A toy boar needs an ear on the left side of its body, pushed on by a child as one of the last steps.
- It mounts on a flat, upright side wall. The wall has a round hole 3 mm deep and open at its inner end, with three narrow ribs that leave 2.92 mm between them.
- It should read as a boar's ear from the front, with a visible hollow.
- Room: 16 mm outward from the wall.
- A finger pushes down on its outer end with 4 N; it must not snap.
- The whole toy walks on milliwatts of solar power, so grams matter.
- 50,000 a year.

The hole asks for a 3 mm peg, 0.08 mm tight on the ribs. They crush a little as the child pushes, so the ear sits firmly without close moulding. I mould ear and peg together in ABS.

The ear stands 11.9 mm out from the wall and is 11 mm wide at its root. At that length a 4 N push on the end bends the peg by 48 N mm, and a 3 mm round section then sees 18 MPa, well under what ABS bears. The flat root also leans on the wall.

Behind its front rim the ear is a half-oval shell, hollowed to walls of about 1.1 mm. That gives the look and saves weight. Around the peg a floor 1.2 mm thick stays solid, because the load passes there. The peg is round and has no key, so a hard push can turn the ear; the child just turns it back.

CAD program (CadQuery, mm):

```python
"""Left ear. The wall is the plane y = 0, with the peg's axis at the origin and the ear standing out toward +Y.
+X is up and -Z is the front; on the toy the ear then leans 18 degrees forward."""

import cadquery as cq

WALL = 1.2
LEAD_IN = 0.3
GRIP = 3
EAR_PEG_D = 3
EAR_RIM = 4.7
EAR_WALL = 1.1
EAR_ROWS = [(0, -6.2, 4.8, 8.4), (2.5, -5, 5.6, 7.5), (5, -3.6, 6.2, 6.1), (7.5, -1.9, 6.6, 4.4), (10, 0.4, 6.8, 2.5), (11.3, 2.3, 6.5, 1.3), (11.9, 3.9, 5.8, 0.6)]


def ear_body(inset=0.0):
    """The ear as one solid of half-oval sections behind its rim; with an inset, its hollow."""
    sections = []
    for height, low, high, depth in EAR_ROWS[:-2] if inset else EAR_ROWS:
        low, high, depth, rim = low + 1.2 * inset, high - inset, depth - 1.2 * inset, -EAR_RIM
        section = (
            cq.Workplane("XZ", origin=(0, height, 0))
            .moveTo(low, rim)
            .bezier(
                [
                    (low + 0.03 * (high - low), rim + depth * 4 / 3),
                    (high - 0.03 * (high - low), rim + depth * 4 / 3),
                    (high, rim),
                ],
                includeCurrent=True,
            )
            .close()
        )
        sections.append(section.val())
    return cq.Workplane(obj=cq.Solid.makeLoft(sections))


hollow = ear_body(EAR_WALL).cut(
    cq.Workplane("XY")
    .box(4 * EAR_RIM, 2 * WALL, 2 * EAR_RIM, centered=(True, True, False))
    .translate((0, 0, -EAR_PEG_D / 2 - 0.5))
)

peg = (
    cq.Workplane("XZ")
    .circle(EAR_PEG_D / 2)
    .extrude(GRIP)
    .faces("<Y")
    .edges()
    .chamfer(LEAD_IN)
)

result = ear_body().cut(hollow).union(peg)
```
